One landing leg of a quadcopter contains the radio antenna, and this part joins the leg's upper fork to the antenna housing. Measured downward from the leg's pivot, the fork has an 8.3 mm bore from 21 to 32 mm. The housing has an 8.3 mm bore from 44.5 to 55 mm, and its top face, 17 mm across, must be held at 44.5 mm. An antenna lead of 1.1 mm runs through and slides when the leg folds; its plug passes a 3.2 mm hole. Such a hole leads into the upper end of the fork's bore, leaning 14° and centred 2.8 mm off the axis there. In a drifting landing the foot, 157 mm below the pivot, takes 30 N sideways, in any weather. 120 a year.

It is a short tube that has to bend with the leg and let the lead through. Turned 6061, anodised, gives tube and shoulder in one piece.

The outside is 8 mm, which leaves 0.15 mm all round for adhesive in both bores. It reaches from 21 to 54 mm below the pivot, so 11 mm is bonded in the fork and 9.5 mm in the housing. A collar 11 mm across bears on the housing's face and sets its height; its upper side slopes.

The 6 mm bore passes the plug easily, but once in the fork the tube's upper rim covers part of the lead's hole and leaves 1.9 mm of its width open, seen along the tube. That is enough for the lead, but not for a plug that needs the whole hole, so plug and lead go through tube and fork before the tube is bonded. The adhesive must be kept off the lead, which has to slide, and a later lead with antenna and plug already on needs a new fork, tube and housing, since the three are bonded together. Sharp edges would chafe the sliding lead, so both ends of the bore are rounded to 0.4 mm, before anodising. Bending is worst at the fork's mouth: 30 N x 125 mm = 3.75 N m on a section modulus of 34 mm³, or 109 MPa. 6061-T6 yields at about 275 MPa, so the 1 mm wall suffices.

CAD program (OpenSCAD, mm):

```openscad
// Antenna stub. The lead and its plug go through before it is bonded into the fork.

$fn = 96;

SOCKET_SEAT = -21;
LEG_D = 8;
LEG_BORE = 6;
STUB_FLANGE = [11, -41.5, -44.5];
STUB_END = -54;

flange_d = STUB_FLANGE[0];
top = STUB_FLANGE[1];
bottom = STUB_FLANGE[2];
r = LEG_D / 2;
hole = LEG_BORE / 2;
chamfer = 0.3;
bore_fillet = 0.4;

// Points of a quarter arc, clockwise from the angle start
function quarter(centre, radius, start, steps = 16) =
    [for (i = [0 : steps])
        let (a = start - 90 * i / steps)
        centre + radius * [cos(a), sin(a)]];

module stub() {
    // (radius, z) points about z
    rotate_extrude()
        polygon(concat(
            // the lead slides over both ends of the bore
            quarter([hole + bore_fillet, SOCKET_SEAT - bore_fillet], bore_fillet, 180),
            [
                [r - chamfer, SOCKET_SEAT],
                [r, SOCKET_SEAT - chamfer],
                [r, top],
                [flange_d / 2, top - 1.5],
                [flange_d / 2, bottom],
                [r, bottom],
                [r, STUB_END + chamfer],
                [r - chamfer, STUB_END]
            ],
            quarter([hole + bore_fillet, STUB_END + bore_fillet], bore_fillet, 270)
        ));
}

stub();
```
